- One of the four sloping walls of an exhaust canopy, which leads fumes from a hood up to a round duct. This wall stands on each long side of the canopy.
- The canopy's inside narrows from 534 × 654 mm at the foot to 260 × 260 at the top, over a height of 240.
- Neighbours, all of 1.5 mm steel sheet: a flat rim under the foot, a flat square plate on the top, and the two walls on the 534 mm sides.
- Suction inside: up to 200 Pa.
- Laboratory air with traces of etching gases, 15 to 30 °C. The outside is in view and within reach.
- 40 a year.

The wall is a flat trapezium, 654 mm at the foot and 260 at the top. Its sloping height follows from the canopy: √(137² + 240²) = 276 mm. It needs no folds or holes, so the laser cuts it in one pass.

I choose DC01, 1.5 mm thick like the sheets round it, so that both sides of each weld heat alike. It is welded bare, and the whole canopy is zinc plated afterwards. Sheet that was already coated would lose its zinc at the seams.

The thickness lies outside the canopy's lines. Neighbouring walls thus touch along their inner edges and leave an open V outside, where the weld goes in. The cut edges are broken by 0.3 mm on the outer face only.

Suction hardly loads it. As a strip spanning the slope, it sees (0.0002 × 276² / 8) / (1.5² / 6) = 5 MPa.

CAD program (CadQuery, mm):

```python
"""Canopy side."""

from math import hypot
import cadquery as cq

EDGE_BREAK = 0.3
HOOD_T = 1.5
CANOPY_W = 534
CANOPY_D = 654
CANOPY_H = 240
CANOPY_TOP = 260

slant = hypot((CANOPY_W - CANOPY_TOP) / 2, CANOPY_H)

result = (
    cq.Workplane("XY")
    .polyline([
        (-CANOPY_D / 2, 0),
        (CANOPY_D / 2, 0),
        (CANOPY_TOP / 2, slant),
        (-CANOPY_TOP / 2, slant),
    ])
    .close()
    .extrude(HOOD_T)
    .faces(">Z")
    .edges()
    .chamfer(EDGE_BREAK)
)
```
